This lid covers the circuit board of a small indoor quadcopter and carries its power button. Millimetres, floor z 0, aircraft centre x = y = 0, front +y.
- It sits on a deck at z 31.3, between four guard rings of radius 42.0 about (±43.5, ±43.5). Its top stays below z 45.
- Deck holes of 3.45 lie at radius 29.3 on x and y. Thread-forming screws 1.4 x 5 come up there through a 1.0 bottom plate whose top is z 23.6, and must clamp plate, deck and lid.
- Power switch: (0, -11.3), top z 31.8, travel 0.25.
- Air-pressure sensor: (-9.5, -3.5), top z 30.65, under a 5 square, 3 thick foam pad that needs squeezing by 30%.
- An aerial wire rises to z 35.3. An infrared receiver on the board must see through the lid.
- Drops from 1.5 m. 200,000 a year.

The space between four rings is a star with hollow sides, so the lid takes that outline: a low flange at least 1 mm clear of the rings, then a drafted dome to z 38. It is moulded in yellow ABS with 1 mm walls, thin enough to pass infrared as long as the pigment holds no carbon black, and leaving room for the aerial.

Four posts of 3.2 mm reach down through the deck toward the bottom plate. The same screws then hold all three pieces, and no head shows on top. The posts end at z 23.75, 0.15 mm short of the plate. If they ended at z 23.6, on the plate itself, the screws would draw plate and posts together and need not press the lid on the deck. The gap takes up an error of 0.07 mm in the posts' length and as much in the deck's height over the plate.

The button is a tongue cut from the roof by a 0.6 mm slit, so it needs no separate key or spring. It is 7.3 mm from root to plunger. The plunger starts 0.2 mm above the switch, so a press bends it 0.45 mm: 1.5 x 1.0 x 0.45 / 7.3² = 1.3% strain, slightly more at the narrower neck. That needs a life test.

A ring under the roof ends at z 32.75, which leaves the foam 2.1 mm.

The part in build123d (millimetres):

```python
"""Canopy."""

import math
from functools import cache
from build123d import *

WALL = 1.0
DRAFT = 1.0
HALF_BASE = 43.5  # rotor axes stand on a square of 87
ROTOR_REACH = HALF_BASE * math.sqrt(2)
SIDES = (0, 90, 180, 270)
RING_BOTTOM = 23.6
DECK_Z = 31.3
FLANGE_R, FLANGE_TIP_R, FLANGE_TOP = 43.0, 2.8, 33.0
CANOPY_R, CANOPY_TIP_R, CANOPY_TOP, CANOPY_DRAFT, CANOPY_ROUND = 44.3, 2.8, 38.0, 6, 1.4
BUTTON_Y, BUTTON_D, BUTTON_NECK_W, BUTTON_ROOT_Y, SLIT = -8.7, 7.0, 4.2, -4.0, 0.6
SWITCH_Y, SWITCH_H, KEY_GAP = -11.3, 2.1, 0.2  # Panasonic EVQP2, 0.25 of travel
SHELL_SCREW_AT = 29.3
BOSS_D = 3.2
POST_GAP = 0.15  # the posts stop short of the bottom plate, so that the screws press the lid on the deck
PILOT_D = 1.1
BOARD_Z = 28.9
BOARD_T = 0.8
BOARD_TOP = BOARD_Z + BOARD_T
BARO = (-9.5, -3.5)
BARO_PAD_W = 5.0
BARO_SEAT_Z = 32.75


def lean(height, angle=DRAFT):
    return height * math.tan(math.radians(angle))


def polar(r, angle):
    return r * math.cos(math.radians(angle)), r * math.sin(math.radians(angle))


def pin(d, z0, z1, at=(0, 0), draft=DRAFT):
    """A drafted boss or cored hole: d across at z0, narrower toward z1."""
    plane = Plane((*at, z0), z_dir=(0, 0, 1 if z1 > z0 else -1))
    if not draft:
        return Solid.make_cylinder(d / 2, abs(z1 - z0), plane)
    return Solid.make_cone(d / 2, d / 2 - lean(abs(z1 - z0), draft), abs(z1 - z0), plane)


def pilot(d, z0, z1, at=(0, 0)):
    """A straight hole with a lead-in at its mouth, z0."""
    return pin(d, z0, z1, at, 0) + pin(d + 0.4, z0, z0 + math.copysign(0.3, z1 - z0), at, 45)


def drafted(sketch, z0, z1, draft=DRAFT):
    """The sketch, laid at z0 and drawn toward z1 with draft."""
    face = sketch.faces()[0]
    if face.normal_at().Z * (z1 - z0) < 0:
        face = -face
    with BuildPart() as prism:
        extrude(Pos(0, 0, z0) * face, amount=abs(z1 - z0), taper=draft)
    return prism.part


def cross(r, reach):
    """What lies between four circles about the rotor axes, cut square at reach."""
    with BuildSketch() as sketch:
        Rectangle(2 * reach, 2 * reach)
        with GridLocations(2 * HALF_BASE, 2 * HALF_BASE, 2, 2):
            Circle(r, mode=Mode.SUBTRACT)
    return sketch.faces().sort_by(SortBy.AREA)[-1]


def star(r, tip_r):
    """The four-pointed star between those circles, with rounded points."""
    tip = HALF_BASE - math.sqrt((r + tip_r) ** 2 - HALF_BASE**2)
    touch = Vector(tip, 0) + (Vector(HALF_BASE, HALF_BASE) - Vector(tip, 0)).normalized() * tip_r
    with BuildSketch() as sketch:
        with BuildLine():
            for side in SIDES:
                turned = lambda *p: Vector(*p).rotate(Axis.Z, side)
                ThreePointArc(turned(touch.X, -touch.Y), turned(tip + tip_r, 0), turned(touch.X, touch.Y))
                ThreePointArc(turned(touch.X, touch.Y), turned(*polar(ROTOR_REACH - r, 45)), turned(touch.Y, touch.X))
        make_face()
    return sketch.sketch


def keyhole(d, neck_w, neck_len, slit):
    """The slit round a button's tongue: a ring about the origin, open toward its root at +y."""
    with BuildSketch() as sketch:
        for grow, mode in ((slit, Mode.ADD), (0, Mode.SUBTRACT)):
            Circle(d / 2 + grow, mode=mode)
            Rectangle(neck_w + 2 * grow, neck_len + slit - grow, align=(Align.CENTER, Align.MIN), mode=mode)
    return sketch.sketch


SHELL_SCREWS = [polar(SHELL_SCREW_AT, side) for side in SIDES]


@cache
def canopy_skin():
    with BuildPart() as canopy:
        add(drafted(star(FLANGE_R, FLANGE_TIP_R), DECK_Z, FLANGE_TOP, 3))
        fillet(canopy.edges().group_by(Axis.Z)[-1], 0.7)
        add(drafted(star(CANOPY_R, CANOPY_TIP_R), FLANGE_TOP, CANOPY_TOP, CANOPY_DRAFT))
        fillet(canopy.edges().group_by(Axis.Z)[-1], CANOPY_ROUND)
    return canopy.part


@cache
def make_canopy():
    ceiling = CANOPY_TOP - WALL
    with BuildPart() as canopy:
        add(canopy_skin())
        room = drafted(star(CANOPY_R + WALL - lean(FLANGE_TOP - DECK_Z, CANOPY_DRAFT), CANOPY_TIP_R - WALL + 0.2), DECK_Z, ceiling, CANOPY_DRAFT)
        add(room.fillet(0.5, room.edges().group_by(Axis.Z)[-1]), mode=Mode.SUBTRACT)
        add(drafted(cross(FLANGE_R + WALL, SHELL_SCREW_AT - BOSS_D / 2 - 0.3), DECK_Z, FLANGE_TOP - WALL), mode=Mode.SUBTRACT)
        extrude(Pos(0, BUTTON_Y, ceiling - 0.1) * keyhole(BUTTON_D, BUTTON_NECK_W, BUTTON_ROOT_Y - BUTTON_Y, SLIT), amount=2 * WALL, mode=Mode.SUBTRACT)
        add(pin(1.6, ceiling, BOARD_TOP + SWITCH_H + KEY_GAP, (0, SWITCH_Y)))  # presses the switch
        add(pin(BARO_PAD_W, ceiling, BARO_SEAT_Z, BARO) - pin(BARO_PAD_W - 2.2, BARO_SEAT_Z, ceiling, BARO))  # seat of the barometer's foam
        for at in SHELL_SCREWS:
            add(pin(BOSS_D, DECK_Z, RING_BOTTOM + POST_GAP, at, 0.6))
            add(pilot(PILOT_D, RING_BOTTOM + POST_GAP, DECK_Z - WALL, at), mode=Mode.SUBTRACT)
    return canopy.part


result = make_canopy()
```
